Under a printer's moving bed carriage, this piece holds both ends of the drive belt, which pull away to front and rear with up to 66 N, and it presses the home switch. From the centre of the carriage's underside, the carriage has 4.5 mm holes 4 mm to the right, at 6 mm forward and 11 mm back; the belt stands on edge, 6 mm high and 1.4 mm thick, on the centre line with its middle 20.5 mm down, its return strand runs 12 mm to the left, and each end has a crimp 3.6 × 8.2 mm. The switch's roller, 3.2 mm wide, is 7.5 mm to the right and 29.8 mm down and must be met 25 mm behind the centre, while a deck 33 mm down has screw heads 1.65 mm high; the slack belt is fitted by hand, and 2,000 pieces a year are needed.

Two belt ends and a switch striker, all below one flat plate, make a U: 2.5 mm DC01, laser-cut, folded twice and powder coated. The legs' outer faces are 20 mm forward and 25 mm back, so the rear leg itself meets the switch.

Each leg has a 2 mm slit for the belt, too narrow for the 3.6 mm crimp, which bears on the leg's inner face. A 7 mm high opening from the left leads the 6 mm belt over a hook and down into the slit. The hook ends 1 mm above the belt's upper edge, so a tight belt stays in.

The opening leaves a neck 12 mm wide. There 66 N acts 11 mm lower, and bending is 66 × 11 / 12.5 = 58 MPa, and at the fold 66 × 19.25 / 18.75 = 68 MPa, both well below the steel's yield. The legs end 30.5 mm down: low enough to catch the roller, and 0.85 mm above the deck's screw heads.

CAD program (CadQuery, mm):

```python
"""Belt hanger. A U under the carriage. Each end of the Y belt is laid over a leg's hook and drops into its slit; the rear leg strikes the home switch."""

import cadquery as cq

SHEET = 1
PLATE, PLATE_R = 2.5, 2  # carriage plates and brackets
PLATE_BEND = PLATE + PLATE_R
CLEAR = {2: 2.4, 3: 3.4, 4: 4.5, 5: 5.5}  # clearance holes
CELL = 20
HALF_CELL = CELL / 2
FOOT_H = 9
BASE_H = 65
BASE_Z = FOOT_H + SHEET
TOP_Z = BASE_Z + BASE_H
DECK_Z = TOP_Z - CELL
BELT_W = 6
BELT_BACK = 6.74
BELT_TOOTH = 5.36
STRAND = (BELT_BACK + BELT_TOOTH) / 2
BELT_SLIT = 2
CARRIAGE_Z = 88
Y_BELT_X = -6
Y_BELT_Z = DECK_Z + PLATE + HALF_CELL
HANGER_X, HANGER_Y, HANGER_FOOT = (-5, 13), (-20, 25), 57.5
HANGER_HOOK = (1, 7)
HANGER_SCREWS = [(4, -6), (4, 11)]


def outline(points):
    """A block from front to rear with its outline through (x, z) or (x, z, corner radius)."""
    block = (
        cq.Workplane("XZ", origin=(0, rear, 0))
        .polyline([p[:2] for p in points])
        .close()
        .extrude(rear - front)
    )
    for x, z, radius in (p for p in points if len(p) == 3):
        corner = cq.selectors.NearestToPointSelector((x, (front + rear) / 2, z))
        block = block.edges("|Y").edges(corner).fillet(radius)
    return block


(left, right), (front, rear), (tip, way_in) = HANGER_X, HANGER_Y, HANGER_HOOK
foot, floor = HANGER_FOOT - CARRIAGE_Z, Y_BELT_Z - BELT_W / 2 - CARRIAGE_Z
hook, (near, far) = floor + BELT_W + tip, (Y_BELT_X + STRAND + k * BELT_SLIT / 2 for k in (-1, 1))
leg = outline([(right, 0), (right, foot, 2), (left, foot, 2), (left, hook, 1), (near, hook, 1), (near, floor), (far, floor),
               (far, hook + way_in, 1.5), (left, hook + way_in, 1), (left, 0)])

# the bent sheet, seen from the side
hanger = (
    cq.Workplane("YZ", origin=(left, 0, 0))
    .moveTo(front, foot)
    .lineTo(front, -PLATE_BEND)
    .tangentArcPoint((PLATE_BEND, PLATE_BEND))
    .lineTo(rear - PLATE_BEND, 0)
    .tangentArcPoint((PLATE_BEND, -PLATE_BEND))
    .lineTo(rear, foot)
    .lineTo(rear - PLATE, foot)
    .lineTo(rear - PLATE, -PLATE_BEND)
    .tangentArcPoint((-PLATE_R, PLATE_R))
    .lineTo(front + PLATE_BEND, -PLATE)
    .tangentArcPoint((-PLATE_R, -PLATE_R))
    .lineTo(front + PLATE, foot)
    .close()
    .extrude(right - left)
    .intersect(leg)
)
screws = cq.Workplane("XY").pushPoints(HANGER_SCREWS).circle(CLEAR[4] / 2).extrude(-PLATE)

result = hanger.cut(screws)
```
